This is the front half of the round cover on top of a disinfection robot, over two cameras and two person detectors. 300 a year, with little money for tools.

Datum: mast axis, top face of the round plate that carries the cover (radius 149, 6 thick, edge to be hidden).
- Rear half: meets this one in the plane across the axis with a 1.2 gap. There it is 154 in radius 9 below the datum, leans in 3° and is 134 high.
- Screw points on the plate: 22.5° and 67.5° to each side of the nose, against the inner wall.
- Camera lens bars, 50 × 9: one 90.5 ahead and 58 up, looking level; one 129 ahead and 85 up, looking 50° down.
- Detector seats: 18.8 spigots, 44 up, 51° to each side round an axis 4 behind the mast's, made for a wall leaning 11.5°.
- Wiped daily; stray UV-C.

At 300 a year and with little tool money I thermoform it from ABS, 3 mm in wall, and paint it to shield the plastic from UV-C.

The level camera needs a recess, and the downward one a brow above it. Both must release from the tool, which the half comes off toward the nose. So the brow's underside rises forward by 9.5°, the recess floor falls forward and its sides widen. The outer rims of recess and brow are rounded by 4. The inner corners, round the recess's back wall and where the brow meets the cheeks, are sharp in the model and get their radius from the cutter. On a sharp tool the sheet would thin there and dirt would stay. So I have the tool finished with a 12 mm ball cutter from the nose side, and no smaller one after it: that leaves at least 6 in each of these corners of the tool, and so 3 on the outside of the sheet.

Two routed slots, 52 × 12, clear the lens bars: one in the recess's back wall, one in the brow's underside. The cheeks lean 11.5° to suit the detector seats, which enter two 19 mm holes.

At the joint the half matches the rear one's 154 radius, 3° lean and 134 height, and stops 0.6 short of the middle plane. Its foot hangs 9 below the plate's top and hides the 6 mm edge. The shell itself has nothing for a screw to hold: four aluminium blocks, 20 wide, 20 high and 16 deep, are bonded inside it at the screw points, and take M5 screws from below through the plate.

The model, in CadQuery:

```python
"""Head front. The nose points to -y. Heights count from the floor: the top face of the plate lies at z = 1646, and the mast axis is x = y = 0."""

import math
import cadquery as cq

WIDTH = 550
HEIGHT = 1780
DRAFT = 3
WALL = 3
SEAM = 1.2
HEAD_FOOT, HEAD_R, HEAD_EDGE, HEAD_BLEND = 1637, 154, 7, 4
FRONT_CROWN = (40, 800)
RECESS = ((-94, 180, 1679), (-160, 460, 1669))  # y, width and floor, at its back and beyond its mouth
BROW, BROW_R = ((-170, 1732), (-80, 1717), (-52, 1600)), 26  # its underside, which runs out along the cheeks
CHEEK_Y, CHEEK_R, CHEEK_LEAN = 4, 163, 11.5
WINDOW_W, WINDOW_H, CAMERA_Z, DOWN_CAMERA_Y, DOWN_TILT = 52, 12, 1704, -133, 50
FRONT_EYES = 51
EYE_Z = 1690
EYE_HOLE = 19


def tan(degrees):
    return math.tan(math.radians(degrees))


def on_cone(y, radius, lean, angle):
    """A point of the head at the height of the detectors, this far round from the nose."""
    return cq.Location((0, y, EYE_Z), (0, 0, 1), angle) * cq.Location((0, (EYE_Z - HEAD_FOOT) * tan(lean) - radius, 0), (1, 0, 0), 90 - lean)


EYES = [on_cone(CHEEK_Y, CHEEK_R, CHEEK_LEAN, side * FRONT_EYES) for side in (1, -1)]
BROW_SLOPE = math.degrees(math.atan2(BROW[0][1] - BROW[1][1], BROW[1][0] - BROW[0][0]))
WINDOWS = [
    cq.Location((0, RECESS[0][0], CAMERA_Z), (1, 0, 0), 90),
    cq.Location((0, DOWN_CAMERA_Y, BROW[1][1] + (BROW[1][0] - DOWN_CAMERA_Y) * tan(BROW_SLOPE)), (1, 0, 0), 90 + DOWN_TILT),
]


def head_cone(y, radius, lean):
    """It runs on below the trim line and past the crown."""
    rise = HEIGHT - HEAD_FOOT + 10
    return (
        cq.Workplane("YZ", origin=(0, y, HEAD_FOOT - 20))
        .polyline([(0, 0), (radius + 20 * tan(lean), 0), (radius - rise * tan(lean), rise + 20), (0, rise + 20)])
        .close()
        .revolve(360, (0, 0), (0, 1))
    )


def head_form(crown, inset):
    """The plain head as one solid, this far under its skin."""
    y, radius = crown
    barrel = (
        cq.Workplane("YZ", origin=(-WIDTH / 2, y, HEIGHT - math.sqrt(radius**2 - y**2)))
        .circle(radius - inset)
        .extrude(WIDTH)
    )
    return head_cone(0, HEAD_R - inset, DRAFT).intersect(barrel).faces(">Z").edges().fillet(HEAD_EDGE - inset)


def blended_cut(cone, cutter, radius):
    """The cone less the cutter, with the rim of the cut rounded."""
    return (
        cone.cut(cutter)
        .faces("%CONE")
        .edges()
        .filter(lambda e: e.Center().y < 0 and HEAD_FOOT < e.Center().z < HEIGHT)
        .fillet(radius)
    )


def face_form(inset):
    """The head with its brow, its cheeks and the camera recess. Inner corners are drawn sharp: the tool's 12 mm ball cutter rounds them by 6, which leaves 3 outside."""
    sections = [
        cq.Sketch()
        .rect(width + inset / 2, HEAD_R)
        .vertices()
        .fillet(10 + 0.6 * inset)
        .moved(cq.Location((0, floor - 0.86 * inset + HEAD_R / 2, -y - inset)))
        for y, width, floor in RECESS
    ]
    recess = cq.Workplane("XZ").placeSketch(*sections).loft()

    side = cq.Workplane("YZ", origin=(-WIDTH / 2, 0, 0)).polyline([*BROW[::-1], (BROW[0][0], BROW[2][1])]).close()
    if inset:
        side = side.offset2D(inset, "intersection")
    shade = (
        side.extrude(WIDTH)
        .edges(cq.selectors.NearestToPointSelector((0, *BROW[1])))
        .fillet(BROW_R + inset)
    )

    cheeks = blended_cut(head_cone(CHEEK_Y, CHEEK_R - inset, CHEEK_LEAN), recess, HEAD_BLEND - inset)
    brow = blended_cut(head_cone(0, HEAD_R - inset + 0.1, DRAFT), shade, HEAD_BLEND - inset)
    return cheeks.union(brow).intersect(head_form(FRONT_CROWN, inset))


# The halves meet at the sides of the head
front = cq.Workplane(origin=(0, -(HEAD_R + SEAM / 2), HEAD_FOOT)).box(WIDTH, 2 * HEAD_R, HEIGHT, centered=(True, True, False))
half = face_form(0).cut(face_form(WALL)).intersect(front)

for eye in EYES:
    half = half.cut(cq.Workplane(cq.Plane(eye)).workplane(offset=-5).circle(EYE_HOLE / 2).extrude(10))

for window in WINDOWS:
    half = half.cut(
        cq.Workplane(cq.Plane(window))
        .workplane(offset=-(WALL + 7))
        .slot2D(WINDOW_W, WINDOW_H)
        .extrude(2 * (WALL + 7))
    )

result = half
```
